This seal lies between a motor's housing and the small plastic cover over its feedback plug. Distances run rearward from the cover's front edge.

- Cover: 28.4 mm wide and 19 mm long. It is screwed down on two hard feet, which leave a gap of 1.0 mm.
- Feet: 2.3 mm in radius round screws at x = ±10.6, 15.2 mm back, and from there out to the rear corners.
- Housing: flat, but with a seam across it 2.7 mm back, which must be sealed too. The part behind the seam comes off for service, and the seal should come away with it.
- Plug: 11.2 x 3.4 mm, passes through at x = 0, 10.85 mm back. The housing's opening for it is 15 x 5 mm, with round ends.
- A rubber grommet's flat foot also presses on the seal.
- IP65, up to about 100 °C.
- 12,000 a year.

A ring under the cover's rim would leave the seam open inside it. This gasket is a full pad with only a window for the plug, so it lies over the seam as well.

Closed-cell silicone foam, 1.5 mm thick, is squeezed to 1.0 mm, or by a third. That takes up unevenness with little force on the cover. An adhesive back holds it to the rear part of the housing, and its adhesive ends at the seam.

The pad is 28.4 mm wide for its first 12.7 mm. Behind that a tongue 16.2 mm wide passes between the feet, 0.2 mm clear of them, so no foam gets under a foot and spoils the gap. The window is 12.8 x 4.4 mm with round ends, and at least 3 mm of foam remains between it and the feet. The housing's opening is larger than the window, so about 2.1 mm of that foam bears on the housing. A steel-rule die cuts the outline and window.

CAD program (CadQuery, mm):

```python
"""Feedback gasket. Its underside lies in z = 0 and its front edge at y = 0; it reaches rearward along -y."""

import cadquery as cq

STUB_END_AT = 96.5
DISC_T = 1
DISC_AT = STUB_END_AT + 1
SENSOR, DISC_GAP = (5, 5, 0.9), 0.5
ENCODER_BOARD_AT = DISC_AT + DISC_T + DISC_GAP + SENSOR[2]
HEADER_PITCH = 1.27
ENCODER_PAIR = dict(socket=(14, 5.5, 5.6), plug=(11.2, 3.4, 0.5), x=0, tail=(0.4, 2.4), tails=[(HEADER_PITCH * (3.5 - k // 2), 28.2 + HEADER_PITCH * (k % 2)) for k in range(16)])
FEEDBACK_WAY_AT = ENCODER_BOARD_AT - ENCODER_PAIR["socket"][1] / 2
FEEDBACK_WINDOW = (12.8, 4.4)
GASKET_T = 1.5
FOOT_R, FOOT_PLAY = 2.3, 0.2  # the outlets are screwed down on hard feet, which set the foam's squeeze
OUTLET_W = 28.4
OUTLET_SCREW_X = 10.6
FEEDBACK_AT = 86.3
FEEDBACK_L = 19
FEEDBACK_SCREW_AT = 101.5


def rounded_outline(corners, thickness):
    """A polygon of (x, y, corner radius), extruded to the thickness."""
    body = cq.Workplane("XY").polyline([c[:2] for c in corners]).close().extrude(thickness)
    for x, y, radius in corners:
        if radius:
            body = body.edges("|Z").edges(cq.selectors.NearestToPointSelector((x, y, thickness / 2))).fillet(radius)
    return body


FEEDBACK_SCREW_Y = FEEDBACK_AT - FEEDBACK_SCREW_AT


def gasket_corners(length, screw_y):
    """The outline as (x, y, corner radius): a tongue passes between the outlet's feet."""
    half, clear = OUTLET_W / 2, FOOT_R + FOOT_PLAY
    tongue = OUTLET_SCREW_X - clear
    side = [(tongue, -length, 0.8), (tongue, screw_y + clear, clear), (half, screw_y + clear, 0.5), (half, 0, 0.8)]
    return [*side, *[(-x, y, r) for x, y, r in reversed(side)]]


FEEDBACK_GASKET = (FEEDBACK_L, FEEDBACK_SCREW_Y, FEEDBACK_WINDOW, (0, FEEDBACK_AT - FEEDBACK_WAY_AT))


def gasket(length, screw_y, window, middle):
    """A full self-adhesive pad with a window for the plug, so that it also seals the housing's seam beneath it."""
    pad = rounded_outline(gasket_corners(length, screw_y), GASKET_T)
    opening = cq.Workplane("XY").center(*middle).slot2D(*window).extrude(GASKET_T)
    return pad.cut(opening)


result = gasket(*FEEDBACK_GASKET)
```
